A sheet-metal connector box on a gantry stage needs a cover that keeps fingers and dropped screws out and comes off only with a tool, 60 a year. The box is 130 mm wide and 100 mm deep outside; its connector wall is 80 mm high but only 78.5 mm over the last 10 mm at each end, its two side walls are also 78.5 mm high and have M3 threads 12 mm below the connector wall's 80 mm top, 28 mm either side of the middle of the depth, and its fourth wall, 3 mm thick, rises 50 mm higher to hang on a beam. Cables leave through one side wall, with nothing above 60 mm, and the cover carries no load but a leaning hand.

Only three edges need covering, since the tall wall closes the fourth. So the lid is a shallow channel: a flat top and two skirts, each bent once, with no corners to weld.

I laser cut it from 1.5 mm stainless 304, which needs no paint. The inside bend radius is also 1.5 mm, and the lower side walls and the connector wall's lower ends leave room for it while the top rests on the connector wall's middle 110 mm.

Inside, the skirts are 130.2 mm apart, 0.1 mm of play on each side. The top is 96.7 mm deep, flush with the connector wall and 0.3 mm short of the tall one.

The skirts hang 18 mm down, enough to put 3.4 mm holes 12 mm below the top with metal around them. Two M3 button screws on each side go straight into the box's threads.

CAD program (CadQuery, mm):

```python
"""Box lid."""

import cadquery as cq

CLEARANCE = {3: 3.4, 4: 4.5, 5: 5.5, 6: 6.6, 8: 9, 10: 11}
BOX_W = 130
BOX_D = 100
BOX_H = 80
BOX_T = 3
LID_T, LID_SKIRT, LID_PLAY, LID_SCREWS, LID_SCREW_Z, SEAM = 1.5, 18, 0.1, (-28, 28), 68, 0.3
LID_L = BOX_D - BOX_T - SEAM

LID_HALF = BOX_W / 2 + LID_PLAY + LID_T


def rounded_block(half_width, height, radius):
    """A block as long as the lid, from the skirt's lower edge up, with its long top edges rounded."""
    return (
        cq.Workplane("XY", origin=(0, BOX_D / 2 - LID_L, -LID_SKIRT))
        .box(2 * half_width, LID_L, height, centered=(True, False, False))
        .edges("|Y and >Z")
        .fillet(radius)
    )


# The inside radius of the bends is one thickness.
lid = rounded_block(LID_HALF, LID_SKIRT + LID_T, 2 * LID_T).cut(
    rounded_block(LID_HALF - LID_T, LID_SKIRT, LID_T)
)

# Clearance holes for the M3 screws, through both skirts
screw_holes = (
    cq.Workplane("YZ")
    .pushPoints([(y, LID_SCREW_Z - BOX_H) for y in LID_SCREWS])
    .circle(CLEARANCE[3] / 2)
    .extrude(BOX_W, both=True)
)

result = lid.cut(screw_holes)
```
